Two straps hold a robot's battery down and guide it as it slides in from behind.

Measured from the battery's centre line and the top of the plate it lies on:

- The battery is 165 mm wide, 112 mm high and 330 mm long, with smooth sides. It must slide freely under the straps without tools.
- The plate is steel, 4.76 mm thick, and can take threads.
- Above, another plate begins at 122 mm, with little room for anything between.
- To each side, the floor is free up to 115 mm from the centre line.
- In a van, a jolt may lift the battery with 226 N, shared by both straps. One stands 90 mm behind the battery's middle, the other 130 mm ahead of it.
- Dry, indoors.

Cost matters more than looks, as nobody sees the part. Quantity: 600 a year.

The strap is a top hat bent from one strip of DC01 steel, 1.52 mm thick and 25 mm wide. Laser cutting and four bends need no special tool, and zinc plating is finish enough for a hidden part.

Inside it measures 167 × 113 mm. That leaves 1 mm on each side of the battery and above it, so the battery slides but stays guided. The top comes to 114.5 mm, below the plate at 122. The feet end 108 mm from the centre line, inside the 115 mm allowed.

One M5 screw holds each foot, 98 mm out. The rear strap is nearer the battery's middle and takes more of the lift, 226 × 130 / 220 = 134 N, so each of its legs pulls up with 67 N. The foot bends between leg and screw, most beside the 5.5 mm hole: 67 × 13.7 mm / (19.5 × 1.52² / 6) = 122 MPa, which DC01 carries without yielding.

CAD program (CadQuery, mm):

```python
"""Battery strap."""

import cadquery as cq


def both_sides(*points):
    """Each point on the left (+y), then on the right."""
    return [(x, side * y) for x, y in points for side in SIDES]


SIDES = (1, -1)
THIN = 1.52
CLEAR = {3: 3.4, 4: 4.5, 5: 5.5, 6: 6.6, 8: 9}
BATTERY = (330, 165, 112)
BATTERY_PLAY = 1
STRAP_W = 25
STRAP_H = BATTERY[2] + BATTERY_PLAY
STRAP_FOOT = 108
STRAP_Y = 98


def hat(span, height, foot, t):
    """A top-hat section: span and height inside, feet out to foot on each side."""
    inside = span / 2
    outside = inside + t
    return [
        (-foot, 0), (-inside, 0), (-inside, height),
        (inside, height), (inside, 0), (foot, 0),
        (foot, t), (outside, t), (outside, height + t),
        (-outside, height + t), (-outside, t), (-foot, t),
    ]


strap = (
    cq.Workplane("YZ")
    .polyline(hat(BATTERY[1] + 2 * BATTERY_PLAY, STRAP_H, STRAP_FOOT, THIN))
    .close()
    .extrude(STRAP_W / 2, both=True)
)

# The inside radius of each bend is one thickness
strap = (
    strap.edges("|X and (not (<Z or >Z))")
    .filter(lambda e: abs(e.Center().y) < STRAP_Y)
    .fillet(THIN)
)
strap = (
    strap.edges("|X and (<Z or >Z)")
    .filter(lambda e: abs(e.Center().y) < STRAP_Y)
    .fillet(2 * THIN)
)

holes = (
    cq.Workplane("XY")
    .pushPoints(both_sides((0, STRAP_Y)))
    .circle(CLEAR[5] / 2)
    .extrude(THIN)
)

result = strap.cut(holes)
```
